A linear axis has a stainless magnet rod, nominally 20 mm in diameter (19.96 mm actual) and up to 784 mm long, screwed fast at its far end. This part supports the near end, which must stay centred but free to grow lengthwise against an aluminium frame.

It sits in an end plate 15 mm thick. Measured from the plate's inner face, there is a recess of 43 mm diameter, 6 mm deep, then a bore of 26 mm, which opens at 10 mm into an outer recess of 44 mm. Three M4 clearance holes lie on a 34 mm circle. The rod reaches 8 mm past the inner face. Nothing may stand proud of that face, as a motor comes close to it.

The load is about 20 N across the rod. Indoor use; 75 a year.

Two diameters have to share one axis: the plate's 26 mm bore and the 20 mm rod. That makes it a turned part, from aluminium bar, in two chuckings.

The spigot is 0.04 mm under the plate's bore and centres the sleeve. A 42 mm flange, 6 mm thick, fills the depth of the recess and ends flush with the inner face. Three M4 threads in the flange take screws from outside, so no head faces the motor.

The bore runs right through, 20 mm in diameter and 11 mm long, and its 0.04 mm of play lets the rod slide. The rod fills 8 mm of it, which leaves 3 mm to grow. Over 784 mm and 20 K, aluminium and stainless steel differ by only 784 x 20 x 6 x 10⁻⁶ = 0.09 mm, so the rod always stays well supported. A lead-in at the bore's mouth helps the sleeve onto the rod.

The model, in CadQuery:

```python
"""Rod sleeve."""

import cadquery as cq

LEAD_IN = 0.4
ROD_D = 20
SPIGOT_D = 26
HOLDER_D = 42
HOLDER_T = 6
HOLDER_PCD = 34
HOLDER_SPIGOT = 5


def make_rod_sleeve():
    """Takes the rod's loose end. The spigot (+z) sits in the end plate; z = 0 is the flange's shoulder, 6 mm deep from the plate's inner face."""
    rim, spigot, bore, c = HOLDER_D / 2, SPIGOT_D / 2 - 0.02, ROD_D / 2, LEAD_IN
    sleeve = (
        cq.Workplane("XZ")
        .polyline([(rim, 0), (spigot, 0), (spigot, HOLDER_SPIGOT - c), (spigot - c, HOLDER_SPIGOT), (bore, HOLDER_SPIGOT),
                   (bore, c - HOLDER_T), (bore + c, -HOLDER_T), (rim - c, -HOLDER_T), (rim, c - HOLDER_T)])
        .close()
        .revolve(360, (0, 0), (0, 1))
    )
    screws = (
        cq.Workplane("XY")
        .polarArray(HOLDER_PCD / 2, 0, 360, 3)
        .circle(4 / 2)
        .extrude(-HOLDER_T)
    )
    return sleeve.cut(screws)


result = make_rod_sleeve()
```
